Behind the hull of a tracked spraying robot stand a drain cock, a cable plug and some switches that must not be crushed when it backs up; design the guard across them. Sizes run from the robot's middle, from the floor, and back from the hull's rear wall. Two upright steel plates carry the guard, with inner faces 95 mm either side and rear edges 92.5 mm back. The cock ends 59.5 mm back, 65 mm to the right and 334 mm up, and a 16 mm hose must go onto it from behind. The plug ends 55 mm back. A hand must reach switches 268 mm up, between 73 mm right and 18 mm left. An M22 range sensor looks backward from the middle, 334 mm up. People will push the robot by this guard with 200 N. The space above cock and plug stays open. We need 60 a year.

I make it a channel, laser-cut and folded from 2 mm S235, so it welds straight to the steel plates. The web is 190 mm wide and 150 high, from 222 to 372 mm up, with its outer face level with the plates' edges. That leaves 31 mm clear behind the cock and 35 behind the plug.

The flanges point forward and are 22 mm deep. They do the bending work, because the web is full of holes: 200 N in the middle of 190 mm gives 9.5 N m, and the two flanges alone, with 323 mm³, see 29 MPa.

A 108 × 56 mm window with 12 mm corners lies over the switches. The hose passes a 36 mm hole in line with the cock, and the sensor sits in one of 22.4 mm. The plug needs no opening, since it is reached from above.

The model, in build123d:

```python
"""Rear guard. A channel between the two upright plates, behind cock, plug and switches. The space between it and the hull is open above, where cock and plug are reached.
x runs from the robot's middle to its left, y backward and z up from the floor; the hull's rear wall lies at y = 432.5."""

import math
from build123d import *

SKIN = 2
GUARD_X, GUARD_Y, GUARD_LOW, GUARD_TOP, GUARD_FLANGE = 95, 525, 222, 372, 22
GUARD_WINDOW, GUARD_WINDOW_X, GUARD_HOSE_D = (108, 56), -26, 36  # a hand reaches the switches, and a hose the cock
PANEL_Z = 268
DECK_Z = 298
BASE_H = 72
LANE_X = 65
X, Y, Z = Vector(1, 0, 0), Vector(0, 1, 0), Vector(0, 0, 1)
CUT = Mode.SUBTRACT


def holes(d, spots, way=Z, reach=5):
    """Holes along way, reaching as far to either side of each spot."""
    with Locations(*[Plane(spot, z_dir=way) for spot in spots]):
        Cylinder(d / 2, 2 * reach, mode=CUT)


def mirrored(half):
    return [*half, *[(-x, y) for x, y in reversed(half)]]


def setback(t, angle=90, r=None):
    """From the outside corner of a bend to where its flat begins."""
    return ((r or t) + t) * math.tan(math.radians(abs(angle)) / 2)


def flat(plane, corners, t):
    extrude(plane * Face(Wire.make_polygon(corners)), t, dir=plane.z_dir)


def flange(plane, a, b, angle, t, length, tip=None, r=None):
    """Bends a flange off the edge a-b of the flat on plane; it goes off to the left of that edge, and up if the angle is positive.
    Its flat is length long and tip wide at the end. Gives the flat's plane, with the origin in the middle of its root."""
    a, b, up, r = plane.from_local_coords(a), plane.from_local_coords(b), plane.z_dir, r or t
    along, root = (b - a).normalized(), (b - a).length
    hinge = Axis(a + up * (t + r if angle > 0 else -r), along if angle > 0 else -along)
    revolve(Face(Wire.make_polygon([a, b, b + up * t, a + up * t])), hinge, abs(angle))
    turn = lambda v: v.rotate(Axis((0, 0, 0), hinge.direction), abs(angle))
    leaf = Plane(hinge.position + turn((a + b) / 2 - hinge.position), along, turn(up))
    flat(leaf, mirrored([(root / 2, 0), ((tip or root) / 2, length)]), t)
    return leaf


def sides_of(w, h):
    """A centred rectangle's edges at +y, +x, -y and -x, each with the outside on its left."""
    corners = [(-w / 2, h / 2), (w / 2, h / 2), (w / 2, -h / 2), (-w / 2, -h / 2)]
    return list(zip(corners, corners[1:] + corners[:1]))


def web(plane, w, h, t):
    flat(plane, [a for a, _ in sides_of(w, h)], t)
    return sides_of(w, h)


BASE_MID = DECK_Z + BASE_H / 2

back = setback(SKIN)
with BuildPart() as guard:
    face = Plane((0, GUARD_Y, (GUARD_LOW + GUARD_TOP) / 2), X, -Y)
    for edge in web(face, 2 * GUARD_X, GUARD_TOP - GUARD_LOW - 2 * back, SKIN)[::2]:
        flange(face, *edge, 90, SKIN, GUARD_FLANGE - back)
    with BuildSketch(Plane((GUARD_WINDOW_X, GUARD_Y, PANEL_Z), X, -Y)):
        RectangleRounded(*GUARD_WINDOW, 12)
    extrude(amount=SKIN, mode=CUT)
    holes(GUARD_HOSE_D, [(-LANE_X, GUARD_Y, BASE_MID)], Y)
    holes(22.4, [(0, GUARD_Y, BASE_MID)], Y)

result = guard.part
```
